Each arm of a six-rotor aircraft ends in a pod that holds a motor above and its speed controller below. The datum is the rotor's axis at the height of the arm's axis.
- The arm's carbon tube, 35 mm (+0/−0.1), ends 48 mm from the rotor's axis. The pod must come off it with hand tools.
- The motor, 88 mm across, stands 7 mm up on four M4 screws on a 36 mm circle, at 45° to the arm. It draws air and its leads through four 18 mm windows on a 58 mm circle, on and square to the arm's line.
- The controller, 50 × 34 × 11 mm, lies on a flat cover 84 mm across, 18 mm down, which has four M3 screws on a 74 mm circle at 45°.
- The harness plug, 15.5 × 8.4 mm, must pass from the tube.
- Thrust 100 N, torque 3.5 N m.
- Rain and downwash; 720 pods a year.

Tube seat, motor face and cover face have to agree, so the pod is milled from one block of 6061. It is an upside-down cup, 84 mm across and 25 mm deep, with a 2 mm deck and a 1 mm wall. The deck repeats the motor's holes and windows, so air and phase leads pass straight through. Four bosses on the wall take the cover's screws and leave the middle free for the controller.

The tube enters a 35.1 mm seat, 38 mm deep, with a chamfer at its mouth. A sawn slit 1.5 mm wide and two M3 screws close the sleeve on it; a single rivet hole in one flank secures the position. Once the rivet is drilled out this comes apart, which glue would not.

A 19 mm way joins tube and cup. The plug's diagonal is 17.6 mm, so controller and harness can leave together while the pod stays on. Three slanted slots in each flank let air through. The part is anodised black.

The model, in build123d:

```python
"""Motor pod."""

import math
from build123d import *

CLEAR = {3: 3.4, 4: 4.5}
RIVET_HOLE = 3.1
TUBE_D = 35
POD_D, POD_TOP, POD_BOTTOM, POD_WALL, DECK = 84, 7, -18, 1, 2
SLEEVE_D, SLEEVE_FROM, SLEEVE_TO, TUBE_END = 38, -86, -46, -48
FIT, LEAD_IN = 0.1, 0.5  # play of a tube (ground to +0 -0.1) in its clamp, and the chamfer that guides it in
NECK_R = 7
CABLE_WAY = 19
CABLE_WAY_Z = -6.5
EAR_W, EAR_Z, EAR_END, CLAMP_X, CLAMP_Z = 13, -28, -62, (-80, -68), -24
SLIT, SAW_D, SAW_DEPTH = 1.5, 40, 1.5
POD_RIVET_X = -55
VENT, VENT_X, VENT_Z, VENT_LEAN = (17, 3), (-8, 0, 8), -6.5, 50
COVER_CIRCLE = 74
BOSS_D = 6
MOTOR_CIRCLE, WINDOW_CIRCLE, WINDOW_D, DECK_BORE = 36, 58, 18, 24


def toward(point, way):
    """A place at point with its z along way."""
    return Location(Plane(point, z_dir=way))


def turned(profile, axis=Axis.X):
    """The solid of revolution of (distance along the axis, diameter) corners."""
    with BuildPart() as solid:
        with BuildSketch(Plane.XZ):
            with BuildLine():
                Polyline(*[(a, d / 2) if axis.direction.X else (d / 2, a) for a, d in profile], close=True)
            make_face()
        revolve(axis=axis)
    return solid.part


def bore(point, way, d, depth):
    """A cylinder from point along way, to cut with."""
    return Solid.make_cylinder(d / 2, depth, Plane(point, z_dir=way))


def seat(point, way, d, depth):
    """A bore with a lead-in at its mouth, to cut with."""
    return toward(point, way) * turned([(0, 0), (0, d + 2 * LEAD_IN), (LEAD_IN, d), (depth, d), (depth, 0)], Axis.Z)


def clamp_holes(x, z, width):
    """M3 through a pair of ears: clear on the +y side, tapped on the other."""
    return [bore((x, width, z), (0, -1, 0), CLEAR[3], width), bore((x, 0, z), (0, -1, 0), 3, width)]


def saw_cut(start, end):
    """What a slitting saw takes out of the plane y = 0 while its arbor runs between two (x, z) points."""
    with BuildPart() as cut:
        with BuildSketch(Plane.XZ):
            SlotCenterPoint(((start[0] + end[0]) / 2, (start[1] + end[1]) / 2), end, SAW_D)
        extrude(amount=SLIT / 2, both=True)
    return cut.part


def polar(r, degrees, across=0):
    c, s = math.cos(math.radians(degrees)), math.sin(math.radians(degrees))
    return r * c - across * s, r * s + across * c


def circle_of(d, count, start=0):
    return [polar(d / 2, start + 360 * k / count) for k in range(count)]


def inner_corners(sketch, test):
    return [v for v in sketch.vertices() if test(v.X, v.Y)]


COVER_SCREWS, MOTOR_SCREWS, DECK_WINDOWS = circle_of(COVER_CIRCLE, 4, 45), circle_of(MOTOR_CIRCLE, 4, 45), circle_of(WINDOW_CIRCLE, 4)
COVER_TAP = 8
POD_SAW = [(x, -TUBE_D / 2 + SAW_DEPTH - SAW_D / 2) for x in (SLEEVE_FROM - SAW_D / 2, CLAMP_X[1] - 1)]


def pod_outline():
    with BuildSketch() as outline:
        Circle(POD_D / 2)
        Rectangle(-SLEEVE_TO + 2, SLEEVE_D, align=(Align.MAX, Align.CENTER))
        fillet(inner_corners(outline, lambda x, y: SLEEVE_TO < x < 0 and abs(y) > 1), NECK_R)
    return outline.sketch


def pod_room():
    with BuildSketch() as room:
        Circle(POD_D / 2 - POD_WALL)
        with PolarLocations(COVER_CIRCLE / 2 + 5, 4, 45):
            SlotCenterToCenter(10, BOSS_D, mode=Mode.SUBTRACT)
        fillet(inner_corners(room, lambda x, y: math.hypot(x, y) > POD_D / 2 - POD_WALL - 0.01 and abs(y) > 1), 3.2)
    return room.sketch


def clamp_outline(d, ear, width=EAR_W):
    """A ring with its pair of ears toward +x, before it is slit."""
    with BuildSketch() as outline:
        Circle(d / 2)
        Rectangle(ear, width, align=(Align.MIN, Align.CENTER))
        fillet(inner_corners(outline, lambda x, y: x > 0 and abs(abs(y) - width / 2) < 0.01 and x < ear - 1), 5.2)
        fillet(inner_corners(outline, lambda x, y: x > ear - 0.01), 1.5)
    return outline.sketch


def vent_outline():
    with BuildSketch() as vents:
        with Locations(*[(x, VENT_Z) for x in VENT_X]):
            SlotOverall(*VENT, rotation=VENT_LEAN)
    return vents.sketch


outline, room, clamp, vents = pod_outline(), pod_room(), clamp_outline(SLEEVE_D, -EAR_Z), vent_outline()
with BuildPart() as pod:
    extrude(Plane.XY.offset(POD_BOTTOM) * outline, amount=POD_TOP - POD_BOTTOM)
    with Locations((SLEEVE_TO, 0, 0)):
        Box(10, POD_D, POD_D, align=(Align.MAX, Align.CENTER, Align.CENTER), mode=Mode.SUBTRACT)
    add(bore((SLEEVE_FROM, 0, 0), (1, 0, 0), SLEEVE_D, SLEEVE_TO - SLEEVE_FROM))
    extrude(Plane((SLEEVE_FROM, 0, 0), x_dir=(0, 0, -1), z_dir=(1, 0, 0)) * clamp, amount=SLEEVE_TO - SLEEVE_FROM)
    with Locations((EAR_END, 0, -SLEEVE_D / 2)):  # the ears end behind their screws
        Box(POD_D, POD_D, POD_D, align=(Align.MIN, Align.CENTER, Align.MAX), mode=Mode.SUBTRACT)
    extrude(Plane.XY.offset(POD_BOTTOM) * room, amount=POD_TOP - DECK - POD_BOTTOM, mode=Mode.SUBTRACT)
    add(seat((SLEEVE_FROM, 0, 0), (1, 0, 0), TUBE_D + FIT, TUBE_END - SLEEVE_FROM), mode=Mode.SUBTRACT)
    add(bore((TUBE_END, 0, CABLE_WAY_Z), (1, 0, 0), CABLE_WAY, 12), mode=Mode.SUBTRACT)
    for spots, d in ((MOTOR_SCREWS, CLEAR[4]), (DECK_WINDOWS, WINDOW_D), ([(0, 0)], DECK_BORE)):
        add([bore((x, y, POD_TOP), (0, 0, -1), d, DECK) for x, y in spots], mode=Mode.SUBTRACT)
    add([bore((x, y, POD_BOTTOM), (0, 0, 1), 3, COVER_TAP) for x, y in COVER_SCREWS], mode=Mode.SUBTRACT)
    extrude(Plane.XZ * vents, amount=POD_D, both=True, mode=Mode.SUBTRACT)
    for x in CLAMP_X:
        add(clamp_holes(x, CLAMP_Z, EAR_W), mode=Mode.SUBTRACT)
    add(saw_cut(*POD_SAW), mode=Mode.SUBTRACT)
    add(bore((POD_RIVET_X, 0, 0), (0, 1, 0), RIVET_HOLE, SLEEVE_D), mode=Mode.SUBTRACT)

result = pod.part
```
